We need the left outer skin for the rear body of an unmanned helicopter, 30 a year. Datum: mast axis at ground level, X forward, Y left, Z up, in mm.

- The right half meets it on Y = 0.
- A front cowl meets it, with a 1 mm gap, along a stepped edge between X 108 and 286 on the flank.
- A belly panel closes the area below a curve from (X -215, Z 232) through about (X -420, Z 378) to about (X -890, Z 435).
- Inside, a fuel tank reaches Y 190 between X -238 and 118.
- The mast needs a 180 opening. The tail boom's 46 sleeve leaves at Z 450.
- Rubber grommets at (X 201, Z 297) and (X -258, Z 262) need 5 and 7 holes. A lamp at (X 162, Z 446) needs 6.
- Bonded inside it are a rib at X -125 to -100, which is screwed to the frame, a former at X -866 to -850, which clips over the boom's sleeve, and 30 wide strips under the front edge, which the cowl slides over.

Warm air must escape at the top. Downwash is about 120 Pa; the rotor shakes the skin at 23 and 47 Hz. It lives outdoors.

The skin covers and carries only air load, so it should be light, weatherproof and cheap to tool for 30 a year. I vacuum-form it in ASA and trim the edges and openings on a router. The front edge lies 1 mm behind the cowl's all along, measured square to it. The cowl's edge merely moved 1 mm along X would leave only 0.2 mm square to the long, nearly level steps. The step over the shoulder, from about (X 146, Y 167) to (X 73, Y 153), would have no more. So at all these steps this edge is cut back another 0.8 mm.

Splitting the body on Y = 0 lets each half leave its tool. For the same reason the top and keel surfaces lean 2.5 degrees from that seam.

The wall is 1.6 mm. A large flat flank that thin would drum, so a creased scoop up to 24 mm deep runs along it, and a low spine rises behind the mast. The body is widest at about Y 228, outside the tank.

Five slots in the top let warm air rise out once the rotor stops. In hover they don't: the downwash presses on the top with 120 Pa, warm air lifts with less than 1 Pa, so air blows in through the slots and carries the heat out under the lower edge instead. A tapered notch at the tail clears the boom's sleeve. The two screw holes are sized for grommets, so the lower edge hangs in rubber and its screws don't crack it. The bonded rib and former hold up the top and the tail.

CAD program (build123d, mm):

```python
"""Rear fairing left."""

import math
from bisect import bisect
from functools import cache
from itertools import accumulate
from build123d import *

SKIN = 1.6
SKIN_DRAFT = 2.5
SKIN_STEP = 25
SKIRT_Z = 240
TAIL_CONE_X = -890
GLUE_LINE = 0.09
HULL = [(-925, 34, 474, 418, 448, 2.2, 2.2, 0.00),
        (-750, 100, 492, 370, 452, 1.8, 1.7, 0.08),
        (-600, 154, 520, 308, 458, 1.9, 1.9, 0.14),
        (-450, 197, 556, 253, 462, 2.1, 2.7, 0.16),
        (-300, 222, 591, 226, 464, 2.3, 4.3, 0.14),
        (-150, 228, 616, 222, 462, 2.5, 5.2, 0.12),
        (0, 227, 631, 223, 457, 2.7, 5.4, 0.12),
        (150, 221, 627, 224, 450, 2.8, 5.4, 0.11),
        (300, 210, 603, 226, 438, 2.8, 5.2, 0.10),
        (450, 188, 570, 226, 422, 2.8, 4.8, 0.09),
        (560, 166, 541, 230, 410, 2.8, 4.0, 0.09),
        (675, 133, 503, 260, 398, 2.8, 3.0, 0.10),
        (720, 112, 485, 290, 396, 2.6, 2.4, 0.10),
        (750, 92, 469, 316, 396, 2.4, 2.2, 0.10),
        (775, 70, 454, 342, 398, 2.3, 2.1, 0.10),
        (800, 42, 436, 370, 402, 2.2, 2.2, 0.10)]
SCOOP = [(-925, 440, 8, 1, 424), (-750, 438, 14, 7, 385), (-600, 441, 20, 14, 362), (-450, 449, 26, 21, 352), (-300, 456, 28, 24, 352), (-150, 460, 28, 24, 350),
         (-60, 462, 30, 24, 348), (0, 453, 34, 22, 346), (50, 427, 36, 17, 340), (100, 388, 28, 8, 326), (150, 342, 20, 0, 296), (200, 326, 20, 0, 284), (675, 326, 20, 0, 284)]
SPINE = [(-925, 0, 14), (-750, 6, 34), (-450, 12, 58), (-200, 13, 72), (-100, 9, 72), (0, 0, 64), (100, 0, 64), (675, 0, 50)]
SEAM_X, SHOULDER_Z = 146, 580
# The front edge, 1 mm behind the cowl's, measured square to it: (x, z) on the flank, (x, y) on the top
REAR_SEAM_FLANK = [(238, 232), (252.1, 292.3, 101), (285.5, 361.3, 7), (206.4, 379.1, 15), (189.9, 407.9, 31), (206.8, 468.3, 7), (126.4, 486.1, 15), (107.8, 515.1, 21), (SEAM_X, 560.4, 13), (SEAM_X, 660)]
REAR_SEAM_TOP = [(SEAM_X, 240), (SEAM_X, 166.8, 7), (72.5, 152.9, 31), (40.1, 120.5, 31), (30, 60)]
REAR_EDGE = [(-215, 232), (-322, 252, 90), (-366, 352, 120), (-452, 393, 70), (-700, 406, 400), (-935, 442)]
REAR_STATIONS = (-900, 300)
MAST_OPENING = 180
SLOTS = [(-710, 19, -645, 21, 11), (-620, 22, -550, 26, 14), (-520, 28, -442, 33, 17), (-412, 35, -335, 42, 20), (-255, 122, -205, 124, 6)]
TAIL_NOTCH = [(-910, -36), (-800, 0, 8), (-910, 36)]
BELLY = [(-900, 29, 414, 1.8), (-875, 36, 409, 1.8), (-750, 76, 374, 1.7), (-600, 129, 313, 1.8), (-450, 168, 257, 2.4), (-375, 184, 240, 2.8), (-275, 196, 229, 3.1), (-250, 198, 228, 3.1)]
BELLY_RIM = 424
BELLY_TUCK = 0.06
STAYS = {"Top stay": (103, 616, 4), "Cowl stay": (264, 286, 4), "Middle stay": (201, 297, 3), "Rear stay": (-258, 262, 4), "Front belly stay": (-385, 322, 4), "Rear belly stay": (-462, 352, 4)}
GROMMETS = {4: (12, 7), 3: (8, 5)}  # by thread: flange, hole in the skin
LIGHT_SPOT, LIGHT_STEM = (162, 446), 6
AXES = {"X": Vector(1, 0, 0), "Y": Vector(0, 1, 0), "Z": Vector(0, 0, 1)}


def across(axis, at):
    """The plane across an axis. Its sketch has (y, z) across X, (x, z) across Y and (x, y) across Z."""
    return {"X": Plane.YZ.offset(at), "Y": Plane.XZ.offset(-at), "Z": Plane.XY.offset(at)}[axis]


def outline(corners, plane=Plane.XY):
    """A face through corners (u, v), or (u, v, radius); a negative radius is a chamfer."""
    with BuildSketch(plane) as sketch:
        Polygon(*[c[:2] for c in corners], align=None)
        for u, v, radius in (c for c in corners if len(c) > 2 and c[2]):
            (fillet if radius > 0 else chamfer)(sketch.vertices().sort_by_distance((u, v, 0))[0], abs(radius))
    return sketch.sketch


def pad(sketch, axis, a, b, mode=Mode.ADD):
    """Extrudes a sketch, or a list of corners, from a to b along an axis."""
    sketch = outline(sketch) if isinstance(sketch, list) else sketch
    return extrude(across(axis, a) * sketch, abs(b - a), AXES[axis] * math.copysign(1, b - a), mode=mode)


def pocket(sketch, axis, a, b):
    pad(sketch, axis, a, b, Mode.SUBTRACT)


def along(table, x):
    """The sizes of a table of rows at x, on smooth curves that never overshoot the rows."""
    k = min(max(bisect([row[0] for row in table], x) - 1, 0), len(table) - 2)
    a, b = table[k], table[k + 1]
    span, t = b[0] - a[0], (x - a[0]) / (b[0] - a[0])

    def slope(row, i):
        rates = [(table[j + 1][i] - table[j][i]) / (table[j + 1][0] - table[j][0]) for j in (row - 1, row) if 0 <= j < len(table) - 1]
        return 2 * rates[0] * rates[-1] / (rates[0] + rates[-1]) if rates[0] * rates[-1] > 0 else 0

    return [(1 + 2 * t) * (1 - t) ** 2 * a[i] + t * (1 - t) ** 2 * span * slope(k, i) + t * t * (3 - 2 * t) * b[i] + t * t * (t - 1) * span * slope(k + 1, i) for i in range(1, len(a))]


def spread(line, shares):
    """Points at these shares of a polyline's length."""
    run = [0, *accumulate(math.dist(a, b) for a, b in zip(line, line[1:]))]
    points = []
    for share in shares:
        k = min(bisect(run, share * run[-1]) - 1, len(line) - 2)
        t = (share * run[-1] - run[k]) / (run[k + 1] - run[k])
        points.append(tuple(u + (v - u) * t for u, v in zip(line[k], line[k + 1])))
    return points


UPPER_SHARES = [0, 0.03, 0.06, 0.09, 0.12, 0.15, 0.18, 0.21, 0.25, 0.3, 0.37, 0.45, 0.54, 0.63, 0.72, 0.81, 0.9, 1]
RAMP_SHARES = [0, 1 / 3, 2 / 3, 1]
LOWER_SHARES = [k / 20 for k in range(15)] + [0.76, 0.83, 0.91, 1]
EVEN_SHARES = [k / 24 for k in range(25)]
EASE = [(k / 150) ** 4 for k in range(151)]


def flank(x, z, inset=0.0):
    """(y, z) on the plain hull; top and keel lean from the centre seam, for draft."""
    half, top, keel, mid, above, below, tuck = along(HULL, x)
    high, power = (top - mid, above) if z > mid else (mid - keel, below)
    rise = min(abs(z - mid) / high, 1)
    y = half * (1 - rise ** power) ** (1 / power) * (1 - tuck * rise ** 1.5 * (z < mid)) - inset
    return y, z - math.tan(math.radians(SKIN_DRAFT)) * y * ((z - mid) / high) ** 3


@cache
def hull_points(x):
    """The outside of the left half at x, from the spine to the keel: (y, z) over the upper body, the scoop's ramp and the lower flank."""
    _, top, keel, mid, *_ = along(HULL, x)
    crease, ramp, depth, run_out = along(SCOOP, x)
    spine, spine_half = along(SPINE, x)
    foot = crease - ramp

    def crowned(y, z):
        crown = min(max((spine_half - y) / (0.6 * spine_half), 0), 1)
        return y, z + spine * crown * crown * (3 - 2 * crown)

    upper = [crowned(*flank(x, top + (crease - top) * e)) for e in EASE]
    slope = [flank(x, crease - ramp * k / 6, depth * k / 6) for k in range(7)]
    lower = [flank(x, z, depth * max((z - run_out) / (foot - run_out), 0) ** 1.2) for z in (keel + (foot - keel) * e for e in EASE[::-1])]
    return spread(upper, UPPER_SHARES) + spread(slope, RAMP_SHARES)[1:] + spread(lower, LOWER_SHARES)[1:]


@cache
def belly_points(x):
    """The left half of the belly panel at x, from over its rim to the keel."""
    half, keel, power = along(BELLY, x)
    falls = [1 - e for e in EASE[::-1]]
    return spread([(half * (1 - f ** power) ** (1 / power) * (1 - BELLY_TUCK * f), BELLY_RIM + 2 + (keel - BELLY_RIM - 2) * f) for f in falls], EVEN_SHARES)


def inset_points(points_at, x, wall):
    """The same points a wall further in, measured square to the surface."""
    here, aft, fore = points_at(x), points_at(x - 1), points_at(x + 1)
    points = []
    for k, (y, z) in enumerate(here):
        ways = [Vector(b[0] - a[0], b[1] - a[1]).normalized() for a, b in zip(here[max(k - 1, 0):k + 1], here[max(k - 1, 0) + 1:k + 2])]
        way = (ways[0] + ways[-1]).normalized()
        taper = ((fore[k][0] - aft[k][0]) * way.Y - (fore[k][1] - aft[k][1]) * way.X) / 2
        depth = wall * math.hypot(1, taper) / way.dot(ways[0])
        points.append((0, z - depth / way.X) if y < 1e-3 else (y + depth * way.Y, z - depth * way.X))
    return points


def hull_edges(x, wall=0):
    """The three curves of the left half at x, a wall inside the outside."""
    points, edges = [Vector(x, y, z) for y, z in inset_points(hull_points, x, wall)], []
    for shares in (UPPER_SHARES, RAMP_SHARES, LOWER_SHARES):
        edges.append(Edge.make_spline(points[:len(shares)], parameters=shares))
        points = points[len(shares) - 1:]
    return edges


def belly_edges(x, wall=0):
    half = inset_points(belly_points, x, wall)
    points = [Vector(x, y, z) for y, z in half] + [Vector(x, -y, z) for y, z in half[-2::-1]]
    return [Edge.make_spline(points, parameters=list(range(len(points))))]


def skin(edges_at, x0, x1):
    """A skin lofted through its sections between two stations."""
    wires = []
    for x in range(x0, x1 + 1, SKIN_STEP):
        outer, inner = edges_at(x), edges_at(x, SKIN)
        wires.append(Wire([*outer, Edge.make_line(outer[-1] @ 1, inner[-1] @ 1), *inner, Edge.make_line(inner[0] @ 0, outer[0] @ 0)]))
    return Solid.make_loft(wires)


@cache
def skin_spot(x, z, edges_at=hull_edges):
    """The plane that touches the left flank's outside at (x, z)."""
    def at_height(x, z):
        return max((p for edge in edges_at(x) for p in edge.find_intersection_points(Edge.make_line((x, 0, z), (x, 300, z)))), key=lambda p: p.Y)

    fore = at_height(x + 2, z) - at_height(x - 2, z)
    return Plane(at_height(x, z), fore, (at_height(x, z + 1) - at_height(x, z - 1)).cross(fore))


def stay_spot(name):
    return skin_spot(*STAYS[name][:2], belly_edges if "belly" in name else hull_edges)


def skin_holes(*stays):
    """Plane and diameter of the grommets' holes."""
    return [(stay_spot(name), GROMMETS[STAYS[name][2]][1]) for name in stays]


def pierce(holes):
    for spot, d in holes:
        add(Solid.make_cylinder(d / 2, 8, spot.offset(-5)), mode=Mode.SUBTRACT)


@cache
def rear_windows():
    """Seen from above: the mast's opening, the cooling slots and the notch for the boom's sleeve."""
    with BuildSketch() as sketch:
        Circle(MAST_OPENING / 2)
        for x0, y0, x1, y1, width in SLOTS:
            with Locations(((x0 + x1) / 2, (y0 + y1) / 2)):
                RectangleRounded(x1 - x0, width, 2.5, rotation=math.degrees(math.atan2(y1 - y0, x1 - x0)))
        add(outline(TAIL_NOTCH))
    return sketch.sketch


REAR_FRONT = REAR_SEAM_FLANK + [(350, 660), (350, 232)]
REAR_FRONT_TOP = REAR_SEAM_TOP + [(30, -10), (350, -10), (350, 240)]
REAR_BACK = REAR_EDGE + [(-935, 232)]


def rear_holes():
    return skin_holes("Middle stay", "Rear stay") + [(skin_spot(*LIGHT_SPOT), LIGHT_STEM)]


@cache
def make_rear_fairing_left():
    with BuildPart() as fairing:
        add(skin(hull_edges, *REAR_STATIONS))
        split(bisect_by=across("Z", SKIRT_Z))
        split(bisect_by=across("Y", GLUE_LINE), keep=Keep.BOTTOM)
        split(bisect_by=across("X", TAIL_CONE_X))
        pocket(REAR_FRONT, "Y", -300, 300)
        pocket(REAR_BACK, "Y", -300, 300)
        pocket(REAR_FRONT_TOP, "Z", SHOULDER_Z - 5, 700)
        pocket(rear_windows(), "Z", 455, 700)
        pierce(rear_holes())
    return fairing.part


result = make_rear_fairing_left()
```
